- One of two crossed diagonals under the sheet roof of a rider's platform. They stop the rear posts from swaying sideways.
- Each runs level from a 6 mm plate at a rear post to a 6 mm plate at the opposite front side post.
- The two plate faces are square to each other: the rear one faces across the vehicle, the front one rearward. The joints are 1,575 mm apart across and 969 mm apart lengthwise.
- The two diagonals cross with their centre lines 16 mm apart in height.
- Load: a person hauling on a rear post, 1,000 N sideways, either way.
- Outdoors, vibration. 20 a year.

With two diagonals, one is always in tension whichever way the posts are pushed, so neither has to resist buckling. This allows a thin round bar. At 12 mm and 1,849 mm long it would buckle at about 620 N, but in tension it carries 1,000 / cos 31.6°, or 1,170 N, at only 10 MPa. A thinner bar would be strong enough too; 12 mm keeps it from whipping and is easy to weld. Where the two cross, 4 mm stays free between them.

The bar is mild steel, the same as the plates. I saw each end to lie flat on its plate: one cut is 31.6° off square and the other 58.4°. The weld then runs round a full oval face, and the bar sets its own angle in assembly.

CAD program (CadQuery, mm):

```python
"""Canopy brace. Mitred to lie flat on a rear tab and on the far side tab."""

import math
import cadquery as cq

STRIP = 50
BAY = 900
BAYS = 4
Y_REAR = STRIP + BAYS * BAY  # where the panels end
Y_WALL = Y_REAR + 100  # the wall that faces the deck
STAY = (40, 40, 4)
X_GUARD_POST = 601
CANOPY_RIM = [(440, 2865), (1190, 3640), (1190, 4520), (880, 4915)]
CANOPY_TAB_T = 6
BRACE_D = 12

BRACE_FROM = cq.Vector(X_GUARD_POST - STAY[0] / 2 - CANOPY_TAB_T, CANOPY_RIM[3][1] - 190, 0)
BRACE_TO = cq.Vector(190 - CANOPY_RIM[2][0], Y_WALL + CANOPY_TAB_T, 0)
BRACE_ANGLE = math.atan2(BRACE_FROM.y - BRACE_TO.y, BRACE_FROM.x - BRACE_TO.x)

length = (BRACE_FROM - BRACE_TO).Length

# side view of the mitred ends, wider than the rod
rear = BRACE_D / math.tan(BRACE_ANGLE)
side = BRACE_D * math.tan(BRACE_ANGLE)
mitres = (
    cq.Workplane("XY")
    .polyline([(rear, -BRACE_D), (length - side, -BRACE_D), (length + side, BRACE_D), (-rear, BRACE_D)])
    .close()
    .extrude(BRACE_D, both=True)
)

brace = (
    cq.Workplane("YZ", origin=(-20, 0, 0))
    .circle(BRACE_D / 2)
    .extrude(length + 40)
    .intersect(mitres)
)

result = brace
```
